Between a motor's front bearing and its coupling, this hub ties a brake's friction disc to the 10 mm shaft and gives a lip seal (16 x 24 x 4) its running surface. It is clamped endwise between the two, 23.5 mm apart; from the coupling end the seal lies between 0.6 and 4.6, and the disc, 3 mm thick with a 17 mm square hole of 3.5 mm corner radius, between 7.1 and 10.1, free to slide by 0.2 mm. A 3 x 3 x 14 key, centred at 12.5, stands 1.2 mm out of the shaft and passes on 0.9 N m at up to 2,500 rpm. The brake, whose body has a 22 mm bore, is pushed over the fitted hub from the coupling end, and 1,200 hubs are needed a year.

Because the whole brake slides over this hub, nothing on it may pass 22 mm. The square is 16.9 mm across its flats with 3.5 mm corners, which makes it 21 mm over the corners and gives the disc 0.1 mm of play to slide.

The square is 6 mm long. Its first 1.5 mm rise as a cone from the 16 mm diameter, so the disc finds its way on; the full section then covers the disc's 3 mm and its travel.

In front, 5.4 mm of 16 mm diameter is ground for the seal, with a chamfer that spares its lip. Behind the square the hub is 16 mm again and ends on the bearing's inner ring.

I turn it from C45, which takes the endwise clamping. As supplied it is too soft for the seal, whose lip runs at 2.1 m/s and would wear a groove that lets grease through to the brake. So once the keyway is cut, the whole hub is hardened in oil and tempered to between 45 and 50 HRC, since induction hardening could crack the thin wall over the keyway. The bore, which may warp, and the seal track are ground after that. The keyway is broached right through and leaves 1.4 mm of wall at its corners. The key sees 900 / 5 = 180 N on about 13 mm², or 14 MPa.

The model, in build123d:

```python
"""Brake hub."""

from build123d import *

HUB_END_X = 115.5
INPUT_SEAL = (16, 24, 4)
WALL_X = 140
BRAKE_BORE = 22
BODY_T = 11.5
AIR_GAP = 0.2
BODY_X = WALL_X - BODY_T
SLIDING_T = 2.7
DISC_T = 3
SLIDING_X = BODY_X - AIR_GAP - SLIDING_T
DISC_X = SLIDING_X - DISC_T
SQUARE = 17
SQUARE_R = 3.5
SQUARE_L = 6
SQUARE_LEAD = 1.5
NOSE_D = 10
MOTOR_KEY = (3, 14)
HUB_KEYWAY = NOSE_D / 2 + 1.4
MOTOR_BEARING_X = WALL_X - 1


def from_station(x, points):
    """A half section that is given in stations, for a piece that begins at x."""
    return [(d, z - x, *edge) for d, z, *edge in points]


def plain(d, length, front=0.3, rear=0.3):
    return [(d, 0, front), (d, length, rear)]


SQUARE_X = DISC_X - SQUARE_LEAD - 0.2
BRAKE_HUB = (from_station(HUB_END_X, [(INPUT_SEAL[0], HUB_END_X, 0.5), (INPUT_SEAL[0], SQUARE_X), (BRAKE_BORE - 0.5, SQUARE_X + SQUARE_LEAD), (BRAKE_BORE - 0.5, SQUARE_X + SQUARE_L),
                                      (INPUT_SEAL[0], SQUARE_X + SQUARE_L), (INPUT_SEAL[0], MOTOR_BEARING_X, 0.3)]), plain(NOSE_D, MOTOR_BEARING_X - HUB_END_X))


def half_section(outside, inside=None):
    """The sketch of a turned piece, with its chamfers and radii."""
    points = [*outside, *reversed(inside or [(0, outside[0][1]), (0, outside[-1][1])])]
    with BuildSketch(Plane.XZ) as sketch:
        Polygon(*[(d / 2, z) for d, z, *_ in points], align=None)
        for d, z, *edge in points:
            if edge and edge[0]:
                corner = sketch.vertices().sort_by_distance((d / 2, z))[0]
                chamfer(corner, edge[0]) if edge[0] > 0 else fillet(corner, -edge[0])
    return sketch.sketch


def hub_keyway(length):
    """Keyway to DIN 6885 in a bore of 10, toward +x."""
    with BuildPart() as slot:
        Box(HUB_KEYWAY, MOTOR_KEY[0], length, align=(Align.MIN, Align.CENTER, Align.MIN))
    return slot.part


with BuildPart() as hub:
    revolve(half_section(*BRAKE_HUB), Axis.Z)
    with BuildSketch(Plane.XY.offset(SQUARE_X - HUB_END_X)):
        Circle(SQUARE)
        RectangleRounded(SQUARE - 0.1, SQUARE - 0.1, SQUARE_R, mode=Mode.SUBTRACT)
    extrude(amount=SQUARE_L, mode=Mode.SUBTRACT)
    add(hub_keyway(MOTOR_BEARING_X - HUB_END_X), mode=Mode.SUBTRACT)

result = hub.part
```
